Along the floor behind a rehabilitation machine runs a low cover of 2 mm steel sheet, and this part holds it off the frame beam beside it. From the machine's centre-line, the beam's side face is at 80 mm and the cover's inner face at 98 mm. The beam's side is flat from 21 to 41 mm above the floor, and an M5×12 screw comes through the cover 27 mm above the floor. Somebody of 150 kg may step on the cover, and the two nearest holders then share the load, 736 N each. The yearly need is 240.

The gap between beam and cover is 98 − 80 = 18 mm, and that is the length. A piece of round S235 bar, sawn off and welded to the beam by one end, needs no other shaping.

The diameter is 12 mm. With the screw 27 mm above the floor and the beam's flat beginning at 21 mm, this is the largest round that still stands wholly on the flat, so the weld runs all the way round.

Under a step the lug is a short cantilever: 736 N × 18 mm = 13 N m. With its M5 hole the section has 165 mm³, which gives 80 MPa against a yield of 235 MPa. The thread runs right through. The screw fills 10 mm of it, two diameters, and either end can face the cover.

The part in CadQuery (millimetres):

```python
"""Tail lug. The origin is in the middle of the end at the cover, and z points level out through the cover."""

import cadquery as cq

TUBE_W = 40
SEAT_GUIDE_Y = 60
TAIL_W = 200
TAIL_T = 2
LUG_D = 12
LUG_L = TAIL_W / 2 - TAIL_T - SEAT_GUIDE_Y - TUBE_W / 2
TAIL_SCREW_D = 5


def make_tail_lug():
    return (
        cq.Workplane("XY")
        .circle(LUG_D / 2)
        .circle(TAIL_SCREW_D / 2)
        .extrude(-LUG_L)
    )


result = make_tail_lug()
```
